An air tank rides at the back of a machine that travels inside pipelines. Both its ends need closing, 60 pieces a year.

The end must:
- butt against a shell of 610 mm outside diameter and 6 mm wall, and be welded to it;
- hold 16 bar in service and 25 bar in the water test;
- take a handhole ring, with a spigot of 194 mm, welded in at the centre;
- keep the weld to the shell away from zones of high bending stress;
- be light, as the tank hangs far behind its support;
- follow a standard shape, so that the pressure calculation is accepted.

A flat end is simple but heavy. Held at its rim, it would need about 299 × √(0.75 × 1.6/150) = 27 mm to stay at 150 MPa. A dished end works mostly in tension and can have the shell's own 6 mm.

I use the DIN 28013 shape: an inside crown radius of 488 mm and a knuckle of 94 mm. The crown sees 1.6 × 491/(2 × 6) = 65 MPa at 16 bar. The knuckle is stressed higher and goes through the pressure code's own calculation.

A straight skirt of 25 mm keeps the shell weld off the knuckle. The central hole is 195 mm, which leaves 0.5 mm all round the ring's spigot for fitting.

The piece is spun from a round blank of mild steel, ordered as boiler plate P265GH. At 60 a year a pair of press dies would not pay.

The model, in FreeCAD:

```python
"""Tank end."""

import math
import FreeCAD as App
import Part
from FreeCAD import Vector

TANK_R = 305
TANK_T = 6
DISH_SKIRT, DISH_KNUCKLE, DISH_CROWN = 25, 94, 488  # DIN 28013
HAND_HOLE = 195


def polar(r, angle):
    return Vector(r * math.cos(math.radians(angle)), 0, r * math.sin(math.radians(angle)))


def center_arc(centre, r, start, end):
    points = [centre + polar(r, a) for a in (start, (start + end) / 2, end)]
    return Part.Arc(*points).toShape()


def dish_line(off=0):
    """The inside of a tank end from its centre hole outward, or the line that lies off further out."""
    ring = TANK_R - TANK_T - DISH_KNUCKLE
    crown = math.degrees(math.asin(ring / (DISH_CROWN - DISH_KNUCKLE)))
    hole = math.degrees(math.asin(HAND_HOLE / 2 / (DISH_CROWN + off)))
    top = Vector(0, 0, DISH_CROWN)
    centre = top + polar(DISH_CROWN - DISH_KNUCKLE, crown - 90)
    knuckle_end = centre + polar(DISH_KNUCKLE + off, 0)
    return [
        center_arc(top, DISH_CROWN + off, hole - 90, crown - 90),
        center_arc(centre, DISH_KNUCKLE + off, crown - 90, 0),
        Part.makeLine(knuckle_end, knuckle_end + Vector(0, 0, DISH_SKIRT)),
    ]


inside, outside = dish_line(), dish_line(TANK_T)
hole_edge = Part.makeLine(outside[0].Vertexes[0].Point, inside[0].Vertexes[0].Point)
rim = Part.makeLine(inside[-1].Vertexes[-1].Point, outside[-1].Vertexes[-1].Point)
profile = Part.Wire(inside + [rim] + outside[::-1] + [hole_edge])

result = Part.Face(profile).revolve(Vector(0, 0, 0), Vector(0, 0, 1), 360)
Part.show(result)
```
